- One of two hinge blocks for the filler lid of a spray tank. It also stops the open lid at 110°, so that the lid stays open by itself.
- Datum: the pin's axis, with distances forward and up.
- Below: a flat boss on the tank, 7 mm under the axis, 52 mm wide and reaching 22 mm behind it. Its upper edges are rounded by 6 mm, so the flat is 40 mm wide and ends 16 mm behind the axis. Two M4 threads stand 9 mm behind the axis, 22 mm apart.
- The pin is 4 mm thick and 50 mm long, and must not creep out.
- Two lugs on the lid turn on its ends, 40.6 mm apart inside.
- With the lid shut, its rear wall stands 7 mm in front of the axis, 1° off upright.
- Handled with gloves, splashed with chemicals.
- 800 a year.

The block has the same section over its whole width, so it is sawn from an aluminium extrusion and only drilled and reamed. At 40 mm it leaves 0.3 mm to each lug and keeps the lid from sliding sideways.

At the front, a 4.5 mm radius round the axis lets the lid swing past. The pin's hole is reamed to 3.98 mm, so the 4 mm pin is held by its press fit and the lid's lugs turn on its ends. It mustn't be tight over all 40 mm, though: 0.02 mm of squeeze presses with about 140 MPa, and at a friction of 0.1 the pin would need 0.1 × 140 × π × 4 × 40 = 7 kN to go home, or 560 MPa on its end, which can crush an unhardened pin. So the hole is opened to 4.1 mm for 17 mm from each end; the 6 mm left at 3.98 mm in the middle take about 1 kN and still hold it. The pin can go in from either end, so both hinges use the same block and take their pins from the lid's outer sides.

Behind the axis a tail lies on the boss, reaching 16 mm back and 2.5 mm above the axis. Its upper rear edge is the stop. I place it by turning the lid's wall through 110° and letting it touch 13 mm from the lid's edge. A 2 mm radius there keeps the edge from cutting into the plastic.

The tail is also where the two M4 screws pass, countersunk, so that the lid closes and opens over them. In 6061-T6, anodised, it stands the splashes.

The part in build123d (millimetres):

```python
"""Lid hinge."""

import math
from collections import namedtuple
from build123d import *

LID_SWING = 110
LID_Z = (872, 890)
LID_HINGE_W = 40
LID_PIN = 4
LID_GRIP = 6  # the length of the hole that holds the pin
LID_REACH = 7
KNUCKLE_R = 4.5
HINGE_BOSS_Z = 865
HINGE_SCREW = (11, -9)
LID_REST = 13
PITCH = {2.5: 0.45, 3: 0.5, 4: 0.7, 5: 0.8, 6: 1, 8: 1.25, 20: 1}
CLEAR = {2.5: 2.9, 3: 3.4, 4: 4.5, 5: 5.5, 6: 6.6, 8: 9}
X = Vector(1, 0, 0)
Z = Vector(0, 0, 1)
BOTH = (1, -1)
Drilled = namedtuple("Drilled", "at along d depth thread blind sink ream", defaults=(False, False, 0, False))


def tan(degrees):
    return math.tan(math.radians(degrees))


def plain(at, along, d, depth, **more):
    return Drilled(Vector(at), Vector(along).normalized(), d, depth, **more)


def drill(holes):
    """Cuts holes in the part in hand. A blind thread has three pitches of core hole below it."""
    cutters = []
    for h in holes:
        plane = Plane(origin=h.at, z_dir=h.along)
        cutters.append(Solid.make_cylinder(h.d / 2, h.depth, plane))
        if h.blind:
            cutters.append(Solid.make_cylinder(round(h.d - PITCH[h.d], 1) / 2, h.depth + 3 * PITCH[h.d], plane))
        if h.sink:
            cutters.append(Solid.make_cone(h.sink / 2, 0, h.sink / 2, plane))
    add(cutters, mode=Mode.SUBTRACT)


HINGE_FOOT, HINGE_ROUND = HINGE_BOSS_Z - LID_Z[0], 2
HINGE_TAIL = Vector(LID_REACH + LID_REST * tan(1) - HINGE_ROUND, LID_REST).rotate(Axis.Z, LID_SWING)
HINGE_TOP = HINGE_TAIL.Y + HINGE_ROUND
LID_HINGE_HOLES = [plain((s * HINGE_SCREW[0], HINGE_SCREW[1], HINGE_TOP), -Z, CLEAR[4], HINGE_TOP - HINGE_FOOT, sink=9.2) for s in BOTH]
LID_HINGE_HOLES += [plain((LID_HINGE_W / 2, 0, 0), -X, LID_PIN - 0.02, LID_HINGE_W, ream=True)]
LID_HINGE_HOLES += [plain((s * LID_HINGE_W / 2, 0, 0), -s * X, LID_PIN + 0.1, (LID_HINGE_W - LID_GRIP) / 2) for s in BOTH]  # tight only in the middle


def lid_hinge_section():
    """About the pin: the knuckle, and a tail that lies on the tank's boss."""
    back = HINGE_TAIL.X - HINGE_ROUND
    with BuildSketch(Plane.YZ) as section:
        Polygon((back, HINGE_FOOT), (KNUCKLE_R, HINGE_FOOT), (KNUCKLE_R, 0), (0, HINGE_TOP), (back, HINGE_TOP), align=None)
        fillet(section.vertices().group_by(Axis.X)[0].sort_by(Axis.Y)[-1], HINGE_ROUND)
        Circle(KNUCKLE_R)
    return section.sketch


with BuildPart() as hinge:
    extrude(lid_hinge_section(), LID_HINGE_W / 2, both=True)
    drill(LID_HINGE_HOLES)

result = hinge.part
```
